An 11 kg battery must stay put in a driving robot, yet come out upward after a few screws are undone; one holder per robot makes 300 a year. With the datum on the bay's floor under the battery's centre, the case is 290 mm long in x, 124 mm in y and 145 mm high, stands on a 6 mm foam mat that should be squeezed by 2 mm, and the floor has M5 threads at x = ±163, y = ±14. A data plug sits in one long face with its centre 17 mm below the top edge, other guards begin at x = ±184, and shocks reach 2 g, about 220 N, in any direction.

The holder has to press down, stop sliding both ways and leave the plug free. A folded hat of 2 mm S235, laser-cut and zinc-plated, does all three.

- **Down:** the inside height is 149 mm. Battery and free foam measure 151, so the foam is squeezed by 2 mm. A top plate of 280 x 114 mm spreads the pressure.
- **Along x:** the 50 mm wide uprights stand 291 mm apart, 0.5 mm clear at each end.
- **Along y:** two lips, 250 mm long and 125 mm apart, hold the top edges. They reach down 11 mm and end 6 mm above the plug's centre.

An upward shock puts 110 N on each foot, 15.5 mm from the upright to the screws: 1.7 Nm on 50 x 2²/6 = 33 mm³ gives 51 MPa. The feet end at x = ±174, inside the guards, with two 5.5 mm holes each.

The model, in build123d:

```python
"""Battery strap. Presses the battery onto its foam mat. Two lips keep the battery from sliding, and no cable crosses it.

x and y start under the battery's centre; z = 0 lies 31 mm below the bay's floor, which is at FLOOR."""

from build123d import *

LENGTH = 740
WALL = 3  # the robot's covers; here it only helps to set the floor's height
SEAM = 0.5  # play on each side of the battery
SKIRT_Z = 25
CLEAR = {3: 3.4, 4: 4.5, 5: 5.5, 6: 6.6, 8: 9}
PLATE, BEND_R = 3, 4  # the floor's thickness, and a default bend radius; the strap has its own sizes below
PAN_Z = SKIRT_Z + WALL
FLOOR = PAN_Z + PLATE
BATTERY = (290, 124, 145)
MAT_T = 6
MAT_SQUEEZE = 2
BATTERY_Z = FLOOR + MAT_T - MAT_SQUEEZE
BATTERY_TOP = BATTERY_Z + BATTERY[2]
STRAP_T, STRAP_W, STRAP_FOOT, STRAP_SCREWS, STRAP_BRIDGE, STRAP_LIP = 2, 50, 174, (326, 28), (280, 114), (250, 11)


def grid(dx, dy, nx=2, ny=2, at=(0, 0)):
    return [(at[0] + (i - (nx - 1) / 2) * dx, at[1] + (j - (ny - 1) / 2) * dy) for i in range(nx) for j in range(ny)]


def strip(points, thickness, radius=BEND_R):
    """Section of a bent sheet: the material lies left of the points, radius is the inner one."""
    points = [Vector(p) for p in points]
    lefts = [Vector(a.Y - b.Y, b.X - a.X).normalized() for a, b in zip(points, points[1:])]
    with BuildSketch() as section:
        with BuildLine():
            for depth in (0, thickness):
                start = points[0] + lefts[0] * depth
                for corner, a, b in zip(points[1:], lefts, lefts[1:]):
                    reach = radius + thickness if a.cross(b).Z > 0 else -radius
                    centre = corner + (a + b) * reach / (1 + a.dot(b))
                    bend = [centre + way * (depth - reach) for way in (a, (a + b).normalized(), b)]
                    Line(start, bend[0])
                    ThreePointArc(*bend)
                    start = bend[-1]
                Line(start, points[-1] + lefts[-1] * depth)
            for end in (0, -1):
                Line(points[end], points[end] + lefts[end] * thickness)
        make_face()
    return section.sketch


def pierce(*patterns):
    """Holes along z through the part being built: (places, diameter) for each pattern."""
    with BuildSketch() as holes:
        for places, diameter in patterns:
            with Locations(places):
                Circle(diameter / 2)
    extrude(holes.sketch, LENGTH, both=True, mode=Mode.SUBTRACT)


half, deep, lip = BATTERY[0] / 2 + SEAM, BATTERY[1] / 2 + SEAM, BATTERY_TOP - STRAP_LIP[1]
with BuildPart() as strap:
    with BuildSketch(Plane.XZ):
        add(strip([(-STRAP_FOOT, FLOOR), (-half, FLOOR), (-half, BATTERY_TOP), (half, BATTERY_TOP), (half, FLOOR), (STRAP_FOOT, FLOOR)], STRAP_T, STRAP_T))
    extrude(amount=STRAP_W / 2, both=True)
    with BuildSketch(Plane.XY.offset(BATTERY_TOP)):
        RectangleRounded(*STRAP_BRIDGE, 6)
    extrude(amount=STRAP_T)
    with BuildSketch(Plane.YZ):
        add(strip([(-deep, lip), (-deep, BATTERY_TOP), (deep, BATTERY_TOP), (deep, lip)], STRAP_T, STRAP_T))
    extrude(amount=STRAP_LIP[0] / 2, both=True)
    pierce((grid(*STRAP_SCREWS), CLEAR[5]))

result = strap.part
```
